Four of these a year, two on each robot: a hinged ramp at the front of a 3 lb combat robot that slides under opponents.

Take the pivot as datum, an M6 bolt running across. It passes through two chassis lugs whose inner faces are 30 mm apart and outer faces 40 mm; they reach 6 mm ahead of it. Behind the pivot, between the lugs, the chassis is cut away to a radius of 17 mm. A deeper pocket there, 24 mm wide and 20.5 mm in radius, spans 9 to 43 degrees below the horizontal. It is there to limit the swing to 10 degrees each way.

The floor lies just under 19 mm below the pivot, with seams up to 1 mm high. The ramp must fall onto it by its own weight. The weapon's tooth reaches 24 mm ahead of the pivot, and opponents should meet the ramp first. The front edge takes 150 N rearwards. Allow for bolt-on plates. Every gram counts.

Ramp, hinge and stop in one light piece point to powder-printed PA12. Printed on its side, it has no steps on the ramp or in the bore.

The lip lies 35 mm ahead of the pivot, 11 mm beyond the tooth. From there a ramp, 45 mm long, rises at 32 degrees. Under the lip a bevel, 3 mm long and 1.2 mm high, climbs the 1 mm seams. The price is a front edge that stands just over 1 mm off the floor, so a lower opponent can get beneath it.

The ramp is 40 mm wide, and its tongue is 29 mm, which leaves 0.5 mm at each lug. The 6.5 mm bore turns freely on the M6 bolt, so weight alone drops the lip.

A tail of 20 mm radius spans 14 degrees in the 34 degree pocket: 10 degrees each way. Underneath, the middle is hollow back to the pivot, with about 3 mm of skin left below the ramp. Bolt-on plates are screwed to four M3 heat-set inserts, in 4 mm holes, 5 mm deep and square to the ramp. Holes run upright through the 32 degree ramp would set a screw's head askew, and under the front pair the floor is only 0.8 mm away, with no room for a nut or a head. The rear pair starts 9.5 mm ahead of the pivot, which leaves 3 mm of wall at the bore; 2 mm further back it would be 0.7 mm. This pair lies over the hollow, where the skin thickens, and keeps 0.7 mm under its deepest edge.

The part in CadQuery (millimetres):

```python
"""Wedgelet. Built about the middle of its width, in the robot's frame: x across, y to the rear, z up.

The pivot lies at y = -27.5, z = 17.5. The robot stands 1.4 degrees nose down, so the floor slopes by that much in this frame.
"""

import math
import cadquery as cq

SIDES = (1, -1)  # left, right
BUTTON = {2.5: (4.7, 1.5, 1.5), 3: (5.7, 1.65, 2), 4: (7.6, 2.2, 2.5)}  # ISO 7380: head diameter, head height, key
SKID_Y = -10  # the heads of the front screws underneath are the skids; this far forward the tyres carry 45% of the weight
WHEEL_Y, WHEEL_Z = 104, 22.5
TYRE_D = 54
PIVOT_Y, PIVOT_Z = -27.5, 17.5
PIVOT_BORE = 6.5  # for an M6 bolt; its nut is only finger-tight, with threadlocker, so that the lugs don't pinch the tongue
WEDGE_W = 40
LUG_T, LUG_PLAY = 5, 0.5
RELIEF_R = 17
LIP_Y, LIP_T, RAMP_ANGLE, RAMP_L, CREST_R = -62.5, 1.5, 32, 45, 1
LIP_BEVEL = (3, 1.2)  # under the lip, so that it rides over seams in the floor
CHEEK = [(-35, 25), (-35.8, 11), (-32, 0)]  # the cheeks' rear edge clears the lugs
WEDGE_HOLE_D, WEDGE_HOLE_DEPTH = 4, 5  # for M3 heat-set inserts, 4 long
WEDGE_HOLES = [(s * x, y) for s in SIDES for x, y in ((16, -50), (8.7, -37))]  # their mouths on the ramp; the rear pair keeps clear of the bore
WEDGE_HOLLOW, WEDGE_HOLLOW_HALF = [(-51, -1), (-51, 4.5), (-40.5, 11), (-24, 11), (-31, -1)], 11.5
TAIL_W, TAIL_R, TAIL_ANGLES = 22, 20, (-19, -33)  # the tail stops the wedgelet both ways
TAIL_ROOTS = [(7, TAIL_ANGLES[0]), (10, -70), (RELIEF_R - 1.5, TAIL_ANGLES[1])]  # radius and angle from the pivot
HEEL, WEDGE_BACK, WEDGE_BACK_R = (PIVOT_Y + 2, 1.7), [(12, -40), (9, 10)], 4
SKID = (SKID_Y - 0.2 * BUTTON[3][0], -BUTTON[3][1])
NOSE_DOWN = math.asin(TYRE_D / 2 / math.dist((WHEEL_Y, WHEEL_Z), SKID)) - math.atan2(WHEEL_Z - SKID[1], WHEEL_Y - SKID[0])
RIDE_HEIGHT = TYRE_D / 2 - WHEEL_Y * math.sin(NOSE_DOWN) - WHEEL_Z * math.cos(NOSE_DOWN)
LIP_Z = -(RIDE_HEIGHT + (LIP_Y + LIP_BEVEL[0]) * math.sin(NOSE_DOWN)) / math.cos(NOSE_DOWN)


def polar(centre, r, angle):
    return centre[0] + r * math.cos(math.radians(angle)), centre[1] + r * math.sin(math.radians(angle))


def side_plane(x):
    """A workplane seen from the side, at that x."""
    return cq.Workplane("YZ", origin=(x, 0, 0))


pivot, lip_top = (PIVOT_Y, PIVOT_Z), (LIP_Y, LIP_Z + LIP_T)
crest, tongue = polar(lip_top, RAMP_L, RAMP_ANGLE), WEDGE_W / 2 - LUG_T - LUG_PLAY

back = [HEEL, *[polar(pivot, *p) for p in WEDGE_BACK]]
wedgelet = (
    side_plane(-WEDGE_W / 2)
    .polyline([(LIP_Y + LIP_BEVEL[0], LIP_Z), *back, crest, lip_top, (LIP_Y, LIP_Z + LIP_BEVEL[1])])
    .close()
    .extrude(WEDGE_W)
)
for point, r in [*[(p, WEDGE_BACK_R) for p in back], (crest, CREST_R)]:
    wedgelet = wedgelet.edges(cq.selectors.NearestToPointSelector((0, *point))).fillet(r)

for s in SIDES:
    wedgelet = wedgelet.cut(
        side_plane(s * tongue)
        .polyline([*CHEEK, (0, 0), (0, crest[1] + 1), (CHEEK[0][0], crest[1] + 1)])
        .close()
        .extrude(s * 2 * LUG_T)
    )

tail = (
    side_plane(-TAIL_W / 2)
    .moveTo(*polar(pivot, TAIL_R, TAIL_ANGLES[1]))
    .threePointArc(polar(pivot, TAIL_R, sum(TAIL_ANGLES) / 2), polar(pivot, TAIL_R, TAIL_ANGLES[0]))
    .polyline([polar(pivot, *p) for p in TAIL_ROOTS], includeCurrent=True)
    .close()
    .extrude(TAIL_W)
)
hollow = side_plane(-WEDGE_HOLLOW_HALF).polyline(WEDGE_HOLLOW).close().extrude(2 * WEDGE_HOLLOW_HALF)
bore = side_plane(-WEDGE_W / 2).moveTo(*pivot).circle(PIVOT_BORE / 2).extrude(WEDGE_W)
wedgelet = wedgelet.union(tail).cut(hollow).cut(bore)

slope = math.radians(RAMP_ANGLE)
ramp = cq.Plane(origin=(0, *lip_top), xDir=(1, 0, 0), normal=(0, -math.sin(slope), math.cos(slope)))
holes = (
    cq.Workplane(ramp)
    .pushPoints([(x, (y - LIP_Y) / math.cos(slope)) for x, y in WEDGE_HOLES])
    .circle(WEDGE_HOLE_D / 2)
    .extrude(-WEDGE_HOLE_DEPTH)
)
wedgelet = wedgelet.cut(holes)  # for add-on plates, square to the ramp

result = wedgelet
```
